The electronics of a driverless truck lie under a lid that also presents the controls to a standing person.

Datum: centre-line, rear top edge of the front wall.
- Side plates: 804 apart inside; leave about 2 a side for shims. Side cheeks are welded on under the edges.
- The lid ends on the wall's top at the front and about 670 behind it at the rear.
- Leads rise to 85 above the wall's top.
- A control panel, 700 x 290, slopes at 9.6°. Its slope starts 664 back and 47 up and ends 364 back. M5 threads at ±338, 40 and 265 up the slope. Its devices hang through an area 560 wide, from 27 to 250.
- Antenna: 22.3 mm hole at -100, 39 back.
- About 60 W of heat must get out.
- Hands and tools rest on it. 300 a year, indoors.

One sheet can make the slope, the flat and the front, so I cut it from 2 mm DC01 and fold it twice. The sheet is 800 wide, which leaves 2 mm a side for shims. It rises at 9.6°, breaks into a flat 98 above the wall, then turns down square to stand on the wall's top. That front lip also stiffens the flat where people lean on it.

Under the control panel I open a window of 644 x 258 with 10 mm corners. All the devices hang through it, so a changed panel needs no new deck. The rim left round it carries four holes for pressed-in M5 nuts, as 2 mm of sheet is too thin for a thread.

Alone, the strip between the window and the rear edge is too weak for hands to rest on. It is flat, 29 x 2 over a span of 644, and even with its ends held fast, 100 N at its middle would bend it by 100 x 644³ / (192 x 210,000 x 19.3) = 34 mm; the panel on top is only flat sheet too. So I weld a steel flat bar of 20 x 5 on edge under this strip, 5 in from the rear edge and 24 clear of the panel's devices, in short runs that keep the thin sheet flat. It is 796 long and reaches from cheek to cheek, and its ends are welded to them. Even if the bar carried the same 100 N alone, with its ends free to turn, it would bend by only 100 x 796³ / (48 x 210,000 x 3,333) = 1.5 mm.

Warm air gathers at the top, so eight slots of 60 x 6 sit high in the front lip, about 28 cm² in all. There nothing falls straight in, but a spill that runs over the front edge flows across them, and some of it can creep in and run down the inside of the lip and the wall.

The model, in FreeCAD:

```python
"""Deck. x runs across the truck, y forward, and z up from the ground; the brief's datum, the wall's rear top edge, lies at y = 664, z = 850."""

import FreeCAD as App
import Part
from FreeCAD import Vector
from math import radians, sin, tan

PANEL_HOLE = 22.3  # IEC 60947-5-1 panel devices
SHEET = 2
HALF, SIDE_T = 410, 8
INSIDE = HALF - SIDE_T
SIDE_TOP = 850
SLOPE = 9.6
DECK_Z0 = 897
DECK_KNEE = 300
DECK_REAR = -7
DECK_FRONT = 666
DECK_TOP = DECK_Z0 + DECK_KNEE * tan(radians(SLOPE))
DECK_SHIM = (30, 25, 2)  # takes up the deck's clearance between the side plates
DECK_HALF = INSIDE - DECK_SHIM[2]
DECK_BAR = (20, 5, 5)  # height, thickness, and distance from the deck's rear edge
PANEL_HALF, PANEL_V = 350, (6, 296)
PANEL_SCREWS = [(338, 40), (338, 265)]
ANTENNA_AT = (-100, 625)
VENT_Z, VENT_SIZE, VENT_PITCH, VENTS = 924, (60, 6), 80, 8
DOWN = Vector(0, 0, -1)
RIGHT = Vector(1, 0, 0)
SLOPE_PLANE = App.Placement(Vector(0, 0, DECK_Z0), App.Rotation(RIGHT, SLOPE))


def outline(*corners):
    """A closed outline through corners (u, v) or (u, v, radius)."""
    points = [Vector(corner[0], corner[1], 0) for corner in corners]
    bends = []  # each corner's start, middle and end
    for i, corner in enumerate(corners):
        point = points[i]
        if len(corner) < 3:
            bends.append((point, None, point))
            continue
        radius = corner[2]
        back = (points[i - 1] - point).normalize()
        ahead = (points[(i + 1) % len(points)] - point).normalize()
        half = back.getAngle(ahead) / 2
        reach = radius / tan(half)
        middle = point + (back + ahead).normalize() * (radius / sin(half) - radius)
        bends.append((point + back * reach, middle, point + ahead * reach))
    edges = []
    for i, (start, middle, end) in enumerate(bends):
        if middle is not None:
            edges.append(Part.Arc(start, middle, end).toShape())
        edges.append(Part.LineSegment(end, bends[(i + 1) % len(bends)][0]).toShape())
    return Part.Face(Part.Wire(edges))


def frame(u0, u1, v0, v1, radius):
    """A rectangle between its edges."""
    return outline(*[(u, v, radius) for u, v in ((u0, v0), (u1, v0), (u1, v1), (u0, v1))])


def paired(*corners):
    """Corners or places on the right, and their mirror images on the left."""
    return [*corners, *[(-corner[0], *corner[1:]) for corner in reversed(corners)]]


def deck_line(under):
    """The deck's profile in (y, z), this far under its skin."""
    rear = SLOPE_PLANE.multVec(Vector(0, DECK_REAR, -under))
    return [
        (rear.y, rear.z),
        (DECK_KNEE + under * tan(radians(SLOPE / 2)), DECK_TOP - under, 2 * SHEET - under),
        (DECK_FRONT - under, DECK_TOP - under, 2 * SHEET - under),
        (DECK_FRONT - under, SIDE_TOP),
    ]


def vent(x):
    """A slot through the deck's front, centred on x."""
    length, height = VENT_SIZE
    r = height / 2
    half = length / 2 - r
    y = DECK_FRONT + SHEET
    a = Vector(x - half, y, VENT_Z - r)
    b = Vector(x + half, y, VENT_Z - r)
    c = Vector(x + half, y, VENT_Z + r)
    d = Vector(x - half, y, VENT_Z + r)
    wire = Part.Wire([
        Part.LineSegment(a, b).toShape(),
        Part.Arc(b, Vector(x + half + r, y, VENT_Z), c).toShape(),
        Part.LineSegment(c, d).toShape(),
        Part.Arc(d, Vector(x - half - r, y, VENT_Z), a).toShape(),
    ])
    return Part.Face(wire).extrude(Vector(0, -3 * SHEET, 0))


def make_deck():
    high, thick, inset = DECK_BAR

    deck = outline(*deck_line(0), *reversed(deck_line(SHEET))).extrude(Vector(0, 0, 2 * DECK_HALF))
    # the profile's u runs along y, and its v along z
    deck.Placement = App.Placement(Vector(-DECK_HALF, 0, 0), App.Rotation(Vector(1, 1, 1), 120))

    window = frame(28 - PANEL_HALF, PANEL_HALF - 28, PANEL_V[0] + 16, PANEL_V[1] - 16, 10)
    window.translate(Vector(0, 0, -2 * SHEET))
    openings = [window.extrude(Vector(0, 0, 3 * SHEET))]
    for u, v in paired(*PANEL_SCREWS):
        openings.append(Part.makeCylinder(3.2, 3 * SHEET, Vector(u, v, -2 * SHEET)))
    for opening in openings:
        opening.Placement = SLOPE_PLANE * opening.Placement
    deck = deck.cut(openings)

    # a flat bar, welded on edge from cheek to cheek, stiffens the strip behind the window
    bar = Part.makeBox(2 * (DECK_HALF - SHEET), thick, high, Vector(SHEET - DECK_HALF, DECK_REAR + inset, -SHEET - high))
    bar.Placement = SLOPE_PLANE * bar.Placement
    deck = deck.fuse(bar).removeSplitter()

    antenna = Part.makeCylinder(PANEL_HOLE / 2, 3 * SHEET, Vector(*ANTENNA_AT, DECK_TOP + SHEET), DOWN)
    vents = [vent((i - (VENTS - 1) / 2) * VENT_PITCH) for i in range(VENTS)]  # lets out warm air
    return deck.cut([antenna, *vents]).removeSplitter()


result = make_deck()
Part.show(result)
```
